This housing holds the forearm's roll drive in the front of a robot's cast elbow. Datum: roll axis, z forward from the elbow's front face, 90° up.

- Elbow: bore 104, 25 deep, then a hollow 106 across; eight M5 threads on 113, from 22.5°; 4 mm pin at radius 56.5, 90°.
- Strain wave unit: case 80 × 22, seated at z = −27; eight M3 on 74, from 22.5°.
- Bearing 75 × 95 × 10 from z = 35, then a seal 75 × 95 × 7. A shaft collar turns from z = 53.
- Motor behind, flange at z = −55, axis 28 out at 0°; pilot 30, two M4 on 46 at 135°. Pinion 22 across, to z = −35.
- Wheel on the roll axis, 38 across, z = −44.5 to −28.5.
- Cable sleeve 18 across, from z = −53, with a seal 18 × 24 × 4.

Tilting moment is 412 N·m, 700 in a crash. The gears run in grease, renewed from behind. 200 a year.

Bearing, strain wave unit and elbow spigot must share one axis, so I turn the housing from 6061-T6 bar, with the bearing and unit seats bored from the front in one setting.

The body is 126 mm in diameter ahead of the elbow and ends at z = 52, 1 mm behind the collar. A 103.9 mm spigot enters the elbow. Inside, the bore steps down from 94.98 for bearing and seal, to 89 round the unit, to an 80 mm register 4 mm deep, and to a 66 mm gear room. An 8 mm end wall closes it and carries the sleeve's seal, the motor's pilot and threads, and two grease plugs on the side away from the motor. An offset 24 mm pocket takes the pinion.

Eight long M5 screws pass through from the front. Tilting loads the worst by 4 × 412 / (8 × 0.113) = 1.8 kN, and 3.1 in a crash. Their sunk heads leave only 1.75 mm of wall outside, over 7 mm of length.

The model, in CadQuery:

```python
"""Roll housing, about the roll axis: the elbow's front face is at z = 131, +x is at 0° and +y is up."""

import math
import cadquery as cq

LEAD = 0.5  # lead-in chamfers
WIDE_SLIP = 0.1
PITCH = {3: 0.5, 4: 0.7, 5: 0.8, 6: 1, 8: 1.25, 10: 1.5, 12: 1.75, 14: 2}
CLEAR = {3: 3.4, 4: 4.5, 5: 5.5, 6: 6.6, 8: 9, 10: 11, 14: 15.5}
SINK = {3: 6, 4: 8, 5: 9.5, 6: 11, 8: 14, 10: 18, 14: 23}


def polar(radius, angle):
    return radius * math.cos(math.radians(angle)), radius * math.sin(math.radians(angle))


def circle_of(count, diameter, start=0.0):
    return [polar(diameter / 2, start + 360 * k / count) for k in range(count)]


WRIST_MOTOR_PILOT = 30
WRIST_MOTOR_SPOTS = circle_of(2, 46, 135)
J4_WAVE_OUTER_D = 80
J4_WAVE_OUTER_SPOTS = circle_of(8, 74, 22.5)
B6815 = (75, 95, 10)
ROLL_SEAL = (75, 95, 7)
SLEEVE_SEAL = (18, 24, 4)
ELBOW_FRONT = 131
ROLL_SPIGOT, ROLL_REAR, ROLL_FRONT, ROLL_R = 104, 76, 183, 63
ROLL_SPOTS, ROLL_DOWEL = circle_of(8, 113, 22.5), [(0, 56.5)]


def drilled(z, spots, d, depth):
    """Plain holes from the height z; a negative depth goes down."""
    return cq.Workplane("XY", origin=(0, 0, z)).pushPoints(spots).circle(d / 2).extrude(depth)


def tapped(z, spots, d, depth):
    """Threaded holes, with the core drilled three pitches deeper."""
    core_depth = depth + math.copysign(3 * PITCH[d], depth)
    return drilled(z, spots, d, depth).union(drilled(z, spots, d - PITCH[d], core_depth))


PINION_TEETH = 20
WHEEL_TEETH = 36
MODULE = 1
GEAR_CENTRES = MODULE * (PINION_TEETH + WHEEL_TEETH) / 2
J4_MOTOR = [(GEAR_CENTRES, 0)]  # in the roll housing
J4_MOTOR_SPOTS = [(GEAR_CENTRES - y, -x) for x, y in WRIST_MOTOR_SPOTS]
J4_SEAT = ROLL_REAR + 28  # of the strain wave unit; its crossed roller bearing and the 6815 stand 55 apart
J4_INPUT = (19, 25, J4_SEAT - 18)  # the unit's hollow input: bore, outside, rear end
ROLL_BEARING_X = ROLL_FRONT - ROLL_SEAL[2] - B6815[2]
ROLL_SCREW_X = ROLL_FRONT - 7
ROLL_WALL = 8
SLEEVE_SEAL_X = ROLL_REAR + ROLL_WALL - SLEEVE_SEAL[2]

rear_r = (ROLL_SPIGOT - 2) / 2
spigot_r = (ROLL_SPIGOT - WIDE_SLIP) / 2
seal_r = SLEEVE_SEAL[1] / 2
room_r = 66 / 2
wave_r = J4_WAVE_OUTER_D / 2
bore_r = 89 / 2
bearing_r = (B6815[1] - 0.02) / 2

profile = [
    # outside, from the rear
    (0, ROLL_REAR),
    (rear_r - LEAD, ROLL_REAR),
    (rear_r, ROLL_REAR + LEAD),
    (rear_r, ELBOW_FRONT - 24),
    (spigot_r - LEAD, ELBOW_FRONT - 24),
    (spigot_r, ELBOW_FRONT - 24 + LEAD),
    (spigot_r, ELBOW_FRONT),
    (ROLL_R - LEAD, ELBOW_FRONT),
    (ROLL_R, ELBOW_FRONT + LEAD),
    (ROLL_R, ROLL_FRONT - LEAD),
    (ROLL_R - LEAD, ROLL_FRONT),
    # bore, from the front
    (bearing_r + LEAD, ROLL_FRONT),
    (bearing_r, ROLL_FRONT - LEAD),
    (bearing_r, ROLL_BEARING_X),
    (bore_r + LEAD, ROLL_BEARING_X),
    (bore_r, ROLL_BEARING_X - LEAD),
    (bore_r, J4_SEAT + 4),
    (wave_r + LEAD, J4_SEAT + 4),
    (wave_r, J4_SEAT + 4 - LEAD),
    (wave_r, J4_SEAT),
    (room_r + LEAD, J4_SEAT),
    (room_r, J4_SEAT - LEAD),
    (room_r, ROLL_REAR + ROLL_WALL),
    (seal_r + LEAD, ROLL_REAR + ROLL_WALL),
    (seal_r, ROLL_REAR + ROLL_WALL - LEAD),
    (seal_r, SLEEVE_SEAL_X),
    (0, SLEEVE_SEAL_X),
]
part = cq.Workplane("XZ").polyline(profile).close().revolve(360, (0, 0, 0), (0, 1, 0))

# motor pilot, with a lead-in at its mouth
part = (
    part.cut(drilled(ROLL_REAR, J4_MOTOR, WRIST_MOTOR_PILOT, 3))
    .edges(cq.selectors.NearestToPointSelector((GEAR_CENTRES, 0, ROLL_REAR)))
    .chamfer(LEAD)
)

# zero mark: each joint has one on either link; they stand in line at its zero
mark_x = ROLL_R + 0.5
zero_mark = (
    cq.Workplane("XZ", origin=(0, 0, ROLL_FRONT - 10))
    .polyline([(mark_x, 0), (mark_x, 1.5), (mark_x - 2, 1.5), (mark_x - 2 - 0.3 * 3, 0)])
    .close()
    .revolve(360, (0, 0, 0), (1, 0, 0))
)

result = (
    part
    # screws
    .cut(drilled(ROLL_FRONT, ROLL_SPOTS, CLEAR[5], ELBOW_FRONT - ROLL_FRONT))
    # screw heads
    .cut(drilled(ROLL_FRONT, ROLL_SPOTS, SINK[5], ROLL_SCREW_X - ROLL_FRONT))
    # unit screws
    .cut(tapped(J4_SEAT, J4_WAVE_OUTER_SPOTS, 3, -9.5))
    # pinion room
    .cut(drilled(ROLL_REAR, J4_MOTOR, 24, 22))
    # motor screws
    .cut(tapped(ROLL_REAR, J4_MOTOR_SPOTS, 4, 10))
    # dowel
    .cut(drilled(ELBOW_FRONT, ROLL_DOWEL, 4, 6))
    # sleeve way
    .cut(drilled(ROLL_REAR, [(0, 0)], J4_INPUT[0], SLEEVE_SEAL_X - ROLL_REAR))
    # J4 grease plugs, reached through the elbow's window
    .cut(tapped(ROLL_REAR, [(-24, -12), (-24, 12)], 8, ROLL_WALL + 2))
    .cut(zero_mark)
)
```
